When a cleaning robot of about 200 kg stops dead, someone pushes it away by this part at its rear.

- It is carried by two parallel stems, 328 mm apart. They point rearward and 5° upward, are 20 mm in diameter, and each ends in a 12 mm spigot 6 mm long.
- The cover ahead of it has a hollow for the fingers, 296 mm wide and centred between the stems. Both hands should fit side by side on a straight grip there.
- Load: 500 N at the middle, in any direction, from a person leaning on it.
- Nothing may catch a sleeve or present an open edge to passers-by.
- Indoors, wiped with detergent.
- 1,000 a year.

A round tube gives the hands a good grip and costs only two bends. I take 25 × 2 mm steel. With 500 N in the middle of the 328 mm between the stems, the moment is 41 N m; on 770 mm³ that is 53 MPa.

The straight part is 288 mm long and fits the hollow. Beyond it, each end turns down through 75° at a 50 mm radius, twice the tube's diameter, which bends cleanly. The ends therefore point at the floor and not at anyone's sleeve. Each keeps 20 mm of straight tube, so that a plug can close it.

The stems meet the tube 20 mm into the bends, which leaves the whole straight part free for hands. There a 12.2 mm hole, drilled at the stems' 5°, goes through the front wall only and seats the spigot for welding. Coating follows, so the welds are covered too.

The model, in OpenSCAD:

```openscad
// Handle.

$fn = 192;
eps = 0.01;

SIDES = [1, -1];
REAR_HOOD_PULL = 5;

HANDLE_BEND = 75;
HANDLE_TIP = 20;
HANDLE_WALL = 2;
HANDLE_D = 25;
HANDLE_HALF = 144;
HANDLE_R = 50;
STEM_X = 164;

STEM_Z = sqrt(pow(HANDLE_R, 2) - pow(STEM_X - HANDLE_HALF, 2)) - HANDLE_R;
HOLE_D = 12.2;
HOLE_DEPTH = 10;
HOLE_ABOVE = 1;

// A round bar along the handle's centreline, longer by extra at each end.
module bar(d, extra = 0) {
    rotate([0, 90, 0])
        cylinder(d = d, h = 2 * (HANDLE_HALF + eps), center = true);

    for (turn = [0, 180])
        rotate([0, 0, turn])
            translate([HANDLE_HALF, 0, -HANDLE_R]) {
                rotate([90, 0, 0])
                    rotate([0, 0, 90 - HANDLE_BEND])
                        rotate_extrude(angle = HANDLE_BEND)
                            translate([HANDLE_R, 0])
                                circle(d = d);

                rotate([0, HANDLE_BEND, 0])
                    translate([-eps, 0, HANDLE_R])
                        rotate([0, 90, 0])
                            cylinder(d = d, h = HANDLE_TIP + eps + extra);
            }
}

// Holes for the stems, through the wall that faces them.
module stem_holes() {
    for (s = SIDES)
        translate([s * STEM_X, 0, STEM_Z])
            rotate([REAR_HOOD_PULL - 90, 0, 0])
                translate([0, 0, -HANDLE_D / 2 - HOLE_ABOVE])
                    cylinder(d = HOLE_D, h = HOLE_DEPTH + HOLE_ABOVE);
}

module handle() {
    difference() {
        bar(HANDLE_D);
        bar(HANDLE_D - 2 * HANDLE_WALL, extra = 1);
        stem_holes();
    }
}

handle();
```
